A motion sensor in a hard case must click onto the back of a hand splint and come off again by hand. This part is the mount between them.

Datum: centre of the case's underside, z up, y toward the thumb; mm.

- Below: a flat land on the splint, 26 × 26.
- Above: a slideway in the case, 6.4 wide for the first 0.45 of height, then widening to 9.0 at 1.8; its roof is at 2.1. With the case home, it runs from y −1.5 to a closed end at 10.5. At −1.5 it opens into a pocket in the case's underside, 9.6 wide and reaching to y −14.1, which drops over the mount before the case slides home.
- A catch on the slideway's −x flank stands 0.7 proud from y 5.8 to 8.5.
- A key block fills the slideway's +x corner beyond x 2.3 and y 5.8.
- The case goes on toward −y. Its cable runs back along the arm and tugs toward −x.
- The case must not rattle.
- Sweat; 40 a year.

Something has to give when the case clicks over its catch, and the case is hard, so the mount is rubber: TPU, moulded in one piece with its dovetail.

The dovetail is 12 mm long, from y −1.5 to 10.5, so its end meets the closed end of the slideway and stops the case there. The cable tugs across the slide, and the +x flank takes that, on the 6.6 mm that the key and a chamfer leave of it. Each flank is 0.12 mm oversize (RAIL_PINCH), to stop rattle. Dovetail and slideway can each stray by about 0.1 mm in width, so 0.03 mm a flank would leave up to 0.2 − 0.06 = 0.14 mm of play; with 0.12 mm the loosest pair is still squeezed by 0.24 − 0.2 = 0.04 mm. The tightest is then squeezed by 0.24 + 0.2 = 0.44 mm, about 6% of the dovetail's width; whether the case still goes on and comes off by hand must be tried on a pair that tight. The top is 1.8 mm high and stays 0.3 mm under the slideway's roof, so the flanks alone carry the fit.

A notch 0.92 mm deep in the −x flank receives the catch with 0.92 − 0.12 − 0.7 = 0.1 mm to spare. The +x corner is cut away by 2.6 × 5 mm for the key, so the case cannot go home turned round. A 0.4 mm chamfer leads the dovetail in. The +x flank starts only behind the key's corner and has the same chamfer there, or its square shoulder would catch on the slideway's mouth.

The base is 25 × 25 × 1.2 mm with 2 mm corners. It leaves 0.5 mm of land all round and gives a broad glue face.

CAD program (CadQuery, mm):

```python
"""Sensor seat."""

import cadquery as cq

CASE_HALF = 12.5
CASE_PLAY = 0.3
LEAD_IN = 0.4
RAIL_LONG, RAIL_TOP, RAIL_ROOT, RAIL_HIGH, RAIL_NECK, RAIL_AT = 12, 9, 6.4, 1.8, 0.45, 4.5  # rubber dovetail under each module
RAIL_PINCH, BARB_HIGH, BARB_RAMP, BARB_LAND, BARB_AT, BARB_PLAY = 0.12, 0.7, 1.4, 0.6, 5.8, 0.1  # the barb stands on the flank opposite the key
RAIL_KEY, KEY_SIDES = (2.5, 5), {"hand": 1, "proximal": 1, "middle": -1}  # notch in a leading corner: no module goes home turned round
SEAT_THICK = 1.2
SEAT_CORNER = 2


def rail_section(pinch=0):
    flank = [(RAIL_ROOT / 2 + pinch, 0), (RAIL_ROOT / 2 + pinch, RAIL_NECK), (RAIL_TOP / 2 + pinch, RAIL_HIGH)]
    return cq.Workplane("XZ", origin=(0, RAIL_AT, 0)).polyline(flank + [(-y, z) for y, z in flank[::-1]]).close()


def key_block(side, play=0):
    """The corner of the dovetail that is left to its module's key."""
    wide, long = RAIL_KEY
    return (
        cq.Workplane("XY")
        .center(side * (RAIL_TOP / 2 + play), RAIL_AT + RAIL_LONG / 2)
        .box(2 * wide, 2 * long, RAIL_HIGH, centered=(True, True, False))
    )


def barb(side, play=0):
    """A ridge up one flank of the slideway, from its foot to its roof. The rubber rides up its long ramp, and its notch clicks in over it."""
    wall, rise = side * RAIL_ROOT / 2, RAIL_HIGH - RAIL_NECK
    crest, root = wall - side * (BARB_HIGH + play), wall + side * CASE_PLAY
    first, last = BARB_AT - play, BARB_AT + BARB_RAMP + BARB_LAND + BARB_HIGH + play
    lean = cq.Vector(side * (RAIL_TOP - RAIL_ROOT) / 2, 0, rise)
    plan = [(root, first), (root, last), (wall, last), (crest, last - BARB_HIGH), (crest, first + BARB_RAMP), (wall, first)][::side]
    outline = cq.Wire.makePolygon([cq.Vector(x, y, RAIL_NECK) for x, y in plan], close=True)
    leaning = cq.Solid.extrudeLinear(cq.Face.makeFromWires(outline), lean)
    return cq.Workplane("XY").polyline(plan).close().extrude(RAIL_NECK).union(cq.Workplane(obj=leaning))


def rail(module):
    """The dovetail that a sensor module slides onto from the thumb side, up to the closed end of its slideway."""
    side = KEY_SIDES[module]
    part = (
        rail_section(RAIL_PINCH)
        .extrude(RAIL_LONG / 2, both=True)
        .faces(">Y")
        .edges("not <Z")
        .chamfer(LEAD_IN)
        .cut(key_block(side))
    )
    # The flank behind the key's corner needs a lead-in of its own
    shoulder = (side * RAIL_ROOT / 2, RAIL_AT + RAIL_LONG / 2 - RAIL_KEY[1], RAIL_NECK)
    part = (
        part.faces(cq.selectors.NearestToPointSelector(shoulder))
        .edges("not |X")
        .edges("not <X" if side > 0 else "not >X")
        .chamfer(LEAD_IN)
    )
    return part.cut(barb(-side, BARB_PLAY))


result = (
    cq.Workplane("XY")
    .rect(2 * CASE_HALF, 2 * CASE_HALF)
    .extrude(-SEAT_THICK)
    .edges("|Z")
    .fillet(SEAT_CORNER)
    .union(rail("hand"))
)
```
